This is one half of a highchair's elbow foot, which joins a leg to the tube that runs across the chair. A matching half closes it from the other side with 3.5 mm screws, whose heads are in that half. Need: 60,000 a year, for front and rear feet alike.

Datum: the leg's axis at floor level.
- Leg: flat oval, 35 mm across the chair × 25 mm. It ends 92 mm up and has a 12 mm hole front to back at 152 mm.
- Cross tube: the same oval, 35 mm upright, axis 57 mm up. It ends 60 mm inboard and has a 12 mm hole at 89 mm inboard.
- Floor: two rubber pads, or two wheels 26 mm in diameter and 26 mm wide, centred 6 and 54 mm inboard. The wheels' axle is 5 × 90 mm, 11 mm up, so the wheels reach 2 mm below the datum.

Each foot can carry about 120 N, with the leg leaning 20°. Floors get wet.

Splitting the foot along the plane of both tubes leaves both sockets open, so the mould needs no long cores and the tubes are simply laid in. The half is moulded in PP with 2.5 mm walls and is 16 mm deep.

The leg is held over 84 mm and the cross tube over 70 mm, with 0.1 mm of play a side. A rib meets the leg's end. Four 7.8 mm posts take the screws. Two of them stand in the tubes' 12 mm holes, so neither tube can pull out.

The sole lies 4 mm above the datum. With the leg leaning 20°, its low edge still clears the floor by about 3 mm on pads and 2 mm on wheels. The sole has two 28 mm windows. A wheel has 1 mm at each side there, and a pad can be trapped in the same opening, so one shape serves front and rear. Ribs 2.5 mm thick beside the windows carry the axle in a 5.3 mm groove. The outer edges have large radii, as bare feet will meet them.

CAD program (CadQuery, mm):

```python
"""Foot shell A. Half of an elbow foot; the cover takes the screw heads."""

from math import copysign, tan
import cadquery as cq

WALL = 2.5
RIB = 1.8
DRAFT, CORE_DRAFT = 1, 0.6
POST_D, PILOT_D = 7.8, 2.8  # for 3.5 mm screws
TUBE_DEEP = 25
TUBE_WIDE = 35
LEG_Y = 250
LEG_FOOT_Z = 92
CROSS_Z, CROSS_HALF = 57, 190
FOOT_HALF, FOOT_EDGE, FOOT_SOLE, FOOT_TOP, FOOT_END = 16, 13.5, 4, 176, -130
FOOT_SIDE = [(21, 200, 15), (28, -20, 15), (-72, -20, 15), (-112, 36, 25), (-160, 36, 15), (-160, 78, 15), (-21, 78, 65), (-21, 200, 15)]
FOOT_SCREWS = [(0, 152), (-89, CROSS_Z), (-23, 76), (7, 36)]
SOLE_WINDOWS, SOLE_WINDOW = (-54, -6), 28
AXLE_D = 5
AXLE_LONG = 90
AXLE_Z = 11


def outline(corners, inset=0):
    """A closed wire through clockwise corners (x, y, radius), set in all round by inset."""
    points = [cq.Vector(x, y) for x, y, _ in corners]
    ways = [(b - a).normalized() for a, b in zip(points, points[1:] + points[:1])]
    arcs = []
    for k, (point, corner) in enumerate(zip(points, corners)):
        before, after = ways[k - 1], ways[k]
        point = point + cq.Vector(0, 0, -1).cross(before + after) * (inset / (1 + before.dot(after)))
        radius = corner[2] + inset * copysign(1, before.cross(after).z)
        setback = radius * tan(before.getAngle(after) / 2)
        arcs.append((point - before * setback, point + after * setback))
    wire = cq.Workplane().moveTo(arcs[-1][1].x, arcs[-1][1].y)
    for start, end in arcs:
        wire = wire.lineTo(start.x, start.y).tangentArcPoint((end.x, end.y), relative=False)
    return wire.close()


def pad(x0, x1, y0, y1, z0, z1, lean=DRAFT):
    """A block drawn from z0 to z1, narrowing by the draft."""
    return (
        cq.Workplane(origin=((x0 + x1) / 2, (y0 + y1) / 2, z0))
        .rect(x1 - x0, y1 - y0)
        .extrude(z1 - z0, taper=lean)
    )


def rib(a, b, z0, z1, thick=RIB):
    """A rib that runs along x or y."""
    (x0, x1), (y0, y1) = map(sorted, zip(a, b))
    return pad(x0 - thick / 2, x1 + thick / 2, y0 - thick / 2, y1 + thick / 2, z0, z1, CORE_DRAFT)


def foot_body(inset=0):
    return (
        outline(FOOT_SIDE, inset)
        .extrude(FOOT_HALF - inset, taper=DRAFT)
        .faces(">Z").edges().fillet(FOOT_EDGE - inset)
        .intersect(pad(FOOT_END + inset, 50, FOOT_SOLE + inset, FOOT_TOP - inset, 0, 20))
        .faces("<Y").edges("not <Z").fillet(3.5 - inset)
    )


bosses = (
    cq.Workplane(origin=(0, 0, FOOT_HALF - 1))
    .pushPoints(FOOT_SCREWS)
    .circle(POST_D / 2)
    .extrude(1 - FOOT_HALF, taper=CORE_DRAFT)
)
holes = (
    cq.Workplane()
    .pushPoints(FOOT_SCREWS)
    .circle(PILOT_D / 2)
    .extrude(FOOT_HALF - WALL, taper=CORE_DRAFT)
)
bearings = [x + side * (SOLE_WINDOW / 2 + 4.5) for x in SOLE_WINDOWS for side in (-1, 1)]
axle_mid = sum(SOLE_WINDOWS) / 2

inside = rib((CROSS_HALF - LEG_Y - 10, 30), (CROSS_HALF - LEG_Y - 10, 100), FOOT_HALF, 0)
for y in (LEG_FOOT_Z - RIB / 2, LEG_FOOT_Z + 12):
    inside = inside.union(rib((-40, y), (40, y), FOOT_HALF, 0))
for x in bearings:
    inside = inside.union(rib((x, 0), (x, 22), FOOT_HALF, 0, WALL))
inside = inside.intersect(foot_body(WALL / 2))

leg_tube = (
    cq.Workplane("XZ", origin=(0, LEG_FOOT_Z, 0))
    .slot2D(TUBE_WIDE + 0.2, TUBE_DEEP + 0.2)
    .extrude(-FOOT_TOP)
)
cross_tube = (
    cq.Workplane("YZ", origin=(CROSS_HALF - LEG_Y, CROSS_Z, 0))
    .slot2D(TUBE_WIDE + 0.2, TUBE_DEEP + 0.2)
    .extrude(FOOT_END)
)
foot = (
    foot_body()
    .cut(foot_body(WALL))
    .union(inside)
    .cut(leg_tube)
    .cut(cross_tube)
    .union(bosses)
    .cut(holes)
)
for x in SOLE_WINDOWS:
    foot = foot.cut(pad(x - SOLE_WINDOW / 2, x + SOLE_WINDOW / 2, 0, AXLE_Z, 0, FOOT_HALF - WALL - 0.1))

axle = (
    cq.Workplane("YZ", origin=(axle_mid, AXLE_Z, 0))
    .circle(AXLE_D / 2 + 0.15)
    .extrude((AXLE_LONG + 1) / 2, both=True)
)
recess = (
    cq.Workplane(origin=(-45, 25, FOOT_HALF))
    .slot2D(62 + 10, 10)
    .extrude(-0.7, taper=20)
)
foot = foot.cut(axle).cut(recess)

result = foot
```
